On an outdoor fuse cutout, a loadbreak tool hangs on two rod hooks beside the fuse. This part carries the hooks and stops the fuse carrier if it is pushed in too far. Measure from the M10 clamping bolt and from the underside of the steel insert that the part is clamped against.

- The insert ends square, 14.5 mm ahead of the bolt, and is 31 mm wide.
- Hood flanges, 37 mm apart, reach down on both sides.
- The hooks are one 10 mm rod. Its cross-piece is straight for 21 mm, with its axis 80.3 mm ahead and 48.6 mm down.
- The carrier's stop pad waits 92.5 mm ahead, from 60 to 94 mm down. Stop it after about 2 mm.
- A live leaf passes 6.4 mm above the seat. From 30 mm ahead it falls at 30° for 53 mm, and it must stay free to move.

A 200 N stick push reaches the pad as about 180 N, 65 mm down. Quantity: 30,000 yearly.

Hooks and stop both lie well below the seat, under a leaf that must not be touched. A flat strip bent twice reaches them. It slopes down at 36°, steeper than the leaf's 30°, so the gap widens along the way. It then hangs straight down, with the hook rod against its rear face and the stop pad in front. The pad meets it after 2.2 mm.

- **Root:** 36 mm wide, so it cannot turn between flanges 37 mm apart. Two 6 mm pegs, pushed up 2.5 mm from the strip itself, stand 0.2 mm in front of the insert's end and square the strap without extra parts.
- **Tip:** narrowed to 22 mm, close to the rod's straight length of 21 mm.
- **Thickness:** 5 mm. 180 N x 62.5 mm = 11.3 N·m; across the 11 mm bolt hole, 25 x 5²/6 = 104 mm³ gives about 108 MPa, well inside S355. The tool's pull is to be tested.

A progressive die suits 30,000 a year. The hooks are welded on before galvanising, so the zinc covers the welds too.

The part in OpenSCAD (millimetres):

```openscad
/* Hook strap. */

$fn = 96;

TUBE_X = 169;
BOLT_HOLE = 11;
BAR_T = 5;
BAR_R = 5;
BAR_CORNER = 3;
STRAP_W = 36;  // its root fits between the hood's flanges
STRAP_TIP_W = 22;
STRAP_TAPER = [25, 50];
PEG_D = 6;  // square it on the insert's end
PEG_H = 2.5;
PEG_X = 17.7;
PEG_Y = 10;
STRAP_LEGS = [[47, 0], [66.5, -36], [27.5, -90]];  // length, angle
STRAP_PATH = walk([-13, -BAR_T / 2], STRAP_LEGS);
BEND_STEPS = 16;
eps = 0.01;

function polar(length, angle, start = [0, 0]) =
    start + length * [cos(angle), sin(angle)];

// The corners of a path whose legs are [length, angle].
function walk(start, legs, i = 0) =
    i == len(legs)
        ? [start]
        : concat([start], walk(polar(legs[i][0], legs[i][1], start), legs, i + 1));

function reversed(points) = [for (i = [len(points) - 1 : -1 : 0]) points[i]];

function both_sides(half) = concat(half, [for (p = reversed(half)) [p[0], -p[1]]]);

// One face of the bent stock, at a distance above its middle line.
function face_line(distance) =
    let (radius = BAR_R + BAR_T / 2, last = len(STRAP_LEGS) - 1)
    concat(
        [polar(distance, STRAP_LEGS[0][1] + 90, STRAP_PATH[0])],
        [for (i = [1 : last])
            let (
                a = STRAP_LEGS[i - 1][1],
                b = STRAP_LEGS[i][1],
                centre = polar(radius / cos((a - b) / 2), (a + b) / 2 - 90, STRAP_PATH[i])
            )
            for (k = [0 : BEND_STEPS])
                polar(radius + distance, a + 90 + (b - a) * k / BEND_STEPS, centre)],
        [polar(distance, STRAP_LEGS[last][1] + 90, STRAP_PATH[last + 1])]
    );

// Flat stock bent along a middle line in XZ.
module strip(width) {
    rotate([90, 0, 0])
        linear_extrude(width, center = true)
            polygon(concat(face_line(BAR_T / 2), reversed(face_line(-BAR_T / 2))));
}

// The waste outside a rounded corner at the origin.
module corner_waste(radius) {
    linear_extrude(BAR_T + 2, center = true)
        difference() {
            translate([-eps, -eps]) square(radius + eps);
            translate([radius, radius]) circle(radius);
        }
}

module outline() {
    polygon(both_sides([
        [-TUBE_X, STRAP_W / 2],
        [STRAP_TAPER[0], STRAP_W / 2],
        [STRAP_TAPER[1], STRAP_TIP_W / 2],
        [TUBE_X, STRAP_TIP_W / 2]
    ]));
}

module strap() {
    root = STRAP_PATH[0];
    knee = STRAP_PATH[1];
    tip = STRAP_PATH[3];

    difference() {
        intersection() {
            strip(STRAP_W + 2);
            translate([knee[0], 0, knee[1]])
                rotate([0, -STRAP_LEGS[1][1], 0])
                    linear_extrude(2 * TUBE_X, center = true)
                        outline();
        }

        // rounded corners of the two ends
        for (side = [0, 1])
            mirror([0, side, 0]) {
                translate([root[0], -STRAP_W / 2, root[1]])
                    corner_waste(BAR_CORNER);
                translate([tip[0], -STRAP_TIP_W / 2, tip[1]])
                    rotate([0, -90, 0])
                        corner_waste(BAR_CORNER);
            }

        // bolt hole
        translate([0, 0, -BAR_T - 1])
            cylinder(d = BOLT_HOLE, h = BAR_T + 2);

        // hollows under the pegs
        for (y = [-PEG_Y, PEG_Y])
            translate([PEG_X, y, -BAR_T - eps])
                cylinder(d = PEG_D, h = PEG_H + eps);
    }

    // pegs
    for (y = [-PEG_Y, PEG_Y])
        translate([PEG_X, y, -eps])
            cylinder(d = PEG_D, h = PEG_H + eps);
}

strap();
```
